- Inside a hollow robot joint, this piece keeps the leads off the spinning rotor. It turns with the output and carries the output encoder's ring.
- Heights z run along the joint's axis from the centre of its side port, positive toward the output.
- Output hub: bore 20 mm from z 66 to 80, then a lip bored 17 mm; two M3 set screws press in at z 77.
- Rotor: bore 21 mm from z −45.5 to 65, up to 3,030 rpm.
- Ball bearing 20 × 27 × 4 mm from z −50.5 to −46.5.
- Magnetic encoder ring, bore 19.5 mm, from z −54.5 to −51.5, glued on.
- Leads of up to 2.8, 2.5 and 2.5 mm, held near the output by a rubber grip 17.4 mm over its lips.
- It must draw out to the rear past the rotor.
- Motion ±175 degrees; hardly any load.
- 900 a year.

The rotor's 21 mm bore and the bearing's 20 mm bore leave room for a thin tube only. I take 304 stainless tube, annealed after drawing, turn its ends and grind the outside to 19.96 mm. That slips into hub and bearing, and leaves 0.52 mm all round to the rotor.

The bore is 17 mm, level with the hub's lip, so the leads meet no step and the grip is squeezed by 0.4 mm. The wall is then 1.48 mm, ample for a piece that carries only itself and a ring. Annealed 304 is also hardly magnetic, which suits the encoder beside it; left hard from drawing, it would be slightly magnetic.

At the rear the outside steps down to 19.46 mm from z −51.5, a shoulder for the encoder ring. No diameter is larger than the ground one, so the tube draws out backward, with its bearing's carrier, once the set screws are loose. It is 134.5 mm long and ends 0.5 mm short of the lip, so that it never jams there. Small chamfers at both ends spare the leads.

The part in CadQuery (millimetres):

```python
"""Large cable tube."""

import cadquery as cq

SLIP = 0.04


class Large:
    """Base, shoulder and elbow. z runs along the axis toward the output, from the port's axis; the port points to +x."""
    OUT = 70  # coupling face of the output
    # coupling
    PILOT_L = 4.5
    # motor
    CARRIER_END = -25.5
    # brake, encoders, cable tube and drive
    BRAKE_L = 16
    TUBE_D, TUBE_BORE, TUBE_SEAT, TUBE_BEARING = 20, 17, 19.5, (20, 27, 4)


HUB_L = 7
HUB_LIP = 1.5
HUB_ROOM = 0.5
CODE_T = 3
CODE_ROOM = 1


def corners(points):
    """A lathe outline as (radius, z), from rows of diameter, z and, where given, a chamfer."""
    flat, out = [cq.Vector(p[0] / 2, p[1]) for p in points], []
    for k, (p, here) in enumerate(zip(points, flat)):
        ways = [(flat[(k + step) % len(flat)] - here).normalized() for step in (-1, 1)]
        out += [here + way * p[2] for way in ways] if len(p) > 2 else [here]
    return [(p.x, p.y) for p in out]


def half_section(points):
    return cq.Workplane("XZ").polyline(corners(points)).close()


def hub_top(j):
    return j.OUT + j.PILOT_L + HUB_L


def tube_top(j):
    return hub_top(j) - HUB_LIP


def brake_back(j):
    return j.CARRIER_END - j.BRAKE_L


def shield_floor(j):
    """The inside of the encoder carrier's floor."""
    return brake_back(j) - CODE_T - 2 * CODE_ROOM


def tube_bearing_z(j):
    return shield_floor(j) - j.TUBE_BEARING[2]


def code_ring_top(j, k):
    """Seat of the motor's encoder ring (0) and of the output's (1); the cable tube's bearing lies between them."""
    return (brake_back(j), tube_bearing_z(j))[k] - CODE_ROOM


def tube_foot(j):
    return code_ring_top(j, 1) - CODE_T - 0.5


def cable_tube_outline(j, d):
    seat, top, low, shoulder = j.TUBE_SEAT - SLIP, tube_top(j) - HUB_ROOM, tube_foot(j), code_ring_top(j, 1)
    return [(j.TUBE_BORE, top, 0.2), (d, top, 0.4), (d, shoulder), (seat, shoulder), (seat, low, 0.2), (j.TUBE_BORE, low, 0.2)]


j = Large

tube = half_section(cable_tube_outline(j, j.TUBE_D - SLIP)).revolve(360, (0, 0, 0), (0, 1, 0))

result = tube
```
